Design the fitting that joins a drone's leg to its skid.

- Skid: one unbroken tube, 11.112 mm outside. It passes through the fitting, and its axis is the datum.
- Leg: tube, 15.875 mm outside and 13.275 mm bore. It arrives square to the skid, leaning 10° from upright, and its cut end stands 14 mm from the datum.
- The fitting may touch the ground: the skid's axis is 8 mm above it.
- Load: 110 N along the leg when the craft stands on one skid, with landing shocks above that. In flight it only carries the skid's weight.
- Joined on a flat table, with the skid slid in from its end.
- Grit, wet grass, rain.
- Quantity: 1,200 a year.

The heavy load is a push, so it should pass through faces and not through glue. The leg's end bears on a shoulder of the leg's own diameter, 14 mm above the skid's axis. A spigot, 12.975 mm across and 16 mm long, goes up into the tube with 0.15 mm of epoxy all round, and has only to keep the leg in line and lift the skid.

The sleeve is 24 mm long and bored 11.3 mm, which leaves about 0.1 mm for the bond and lets the skid slide through. Its outside is 16 mm, so the wall is 2.35 mm and the rounded underside just meets the ground.

A 10 mm hole down the spigot removes idle metal. It stops 2.35 mm above the skid's bore, so the sleeve stays closed.

I mill it from 6061-T6 bar: spigot and sides first, then the round sleeve in a second set-up.

CAD program (CadQuery, mm):

```python
"""Skid tee. Its spigot points up the leg, along z; the skid runs through along x."""

import cadquery as cq

BOND = 0.1  # epoxy line between machined faces
LEG_D, LEG_WALL = 15.875, 1.3
TEE_D, TEE_L, TEE_BORE, TEE_SHOULDER = 16, 24, 11.3, 14
TEE_SPIGOT_D, TEE_SPIGOT_L, TEE_HOLLOW = LEG_D - 2 * LEG_WALL - 3 * BOND, 16, 10

tee = (
    cq.Workplane("YZ")
    .moveTo(-TEE_D / 2, 0)
    .threePointArc((0, -TEE_D / 2), (TEE_D / 2, 0))
    .lineTo(TEE_D / 2, TEE_D / 2)
    .lineTo(-TEE_D / 2, TEE_D / 2)
    .close()
    .extrude(TEE_L / 2, both=True)
    .union(cq.Workplane("XY").circle(LEG_D / 2).extrude(TEE_SHOULDER))
    .union(cq.Workplane("XY").circle(TEE_SPIGOT_D / 2).extrude(TEE_SHOULDER + TEE_SPIGOT_L))
    .faces(">Z")
    .edges()
    .chamfer(0.4)
    .cut(cq.Workplane("YZ").circle(TEE_BORE / 2).extrude(TEE_L / 2, both=True))
    .cut(
        cq.Workplane("XY", origin=(0, 0, TEE_D / 2))
        .circle(TEE_HOLLOW / 2)
        .extrude(TEE_SHOULDER + TEE_SPIGOT_L)
    )
)

result = tee
```
